Background: a two-axis scanner has a small stepper with a lead screw on each axis, and both need the same support on a flat plate. Sizes in mm.
- The motor's face is 35 square, with a pilot 22 across and 2 high, and four M3 threads on a 26 square.
- The shaft runs parallel to the plate, 22 above it. The lead screw, 8 across, continues past the bracket on the side away from the motor.
- The plate has two M4 threads 26 apart, centred under the shaft, 13 from the motor's face on the lead-screw side.
- The screw can push or pull with 70 N along its axis.
- All screws must be reachable with the bracket in place.
- 800 a year.

Two faces at a right angle are all this needs, and aluminium angle already has them. I saw 36 mm lengths from 40 x 20 x 4 mm angle and drill them in a jig, with no milling or bending.

The tall leg carries the motor. At 40 mm it covers the whole 35 mm face when the shaft is 22 mm up. A 22.5 mm hole clears the pilot by 0.25 mm all round and lets the lead screw through, with four 3.4 mm holes round it. None of these centres the motor, which can shift 0.2 mm each way: run the nut up close to the bracket to line up the lead screw, then tighten the motor's screws. The short leg points away from the motor and has two 4.5 mm holes, 13 mm from the motor's face. There the M4 heads stay clear of both the upright and the motor's screw heads.

At 70 N the pull acts 20 mm above the middle of the foot: 1400 N·mm on the section through its two holes, 27 x 4² / 6 = 72 mm³, gives 19 MPa, far below what 6061-T6 can take.

CAD program (OpenSCAD, mm):

```openscad
// Motor bracket. Angle 40 x 20 x 4; the motor's face lies on x = 0.

$fn = 96;

MOTOR_H = 22;
// NEMA 14
pitch = 26;
pilot = 22;
CLEAR_3 = 3.4;
CLEAR_4 = 4.5;
BRACKET_HOLES = [[13, -13], [13, 13]];

length = 40;
foot = 20;
width = 36;
wall = 4;
eps = 0.01;

// A hole through the upright wall, at [y, z].
module drill(at, d) {
    translate([-eps, at[0], at[1]])
        rotate([0, 90, 0])
            cylinder(d = d, h = wall + 2 * eps);
}

// Holes through the foot.
module holes(d, points) {
    for (p = points)
        translate([p[0], p[1], -eps])
            cylinder(d = d, h = wall + 2 * eps);
}

difference() {
    rotate([90, 0, 0])
        linear_extrude(width, center = true)
            polygon([[0, 0], [foot, 0], [foot, wall], [wall, wall], [wall, length], [0, length]]);

    drill([0, MOTOR_H], pilot + 0.5);
    for (y = [-pitch / 2, pitch / 2], z = [-pitch / 2, pitch / 2])
        drill([y, MOTOR_H + z], CLEAR_3);
    holes(CLEAR_4, BRACKET_HOLES);
}
```
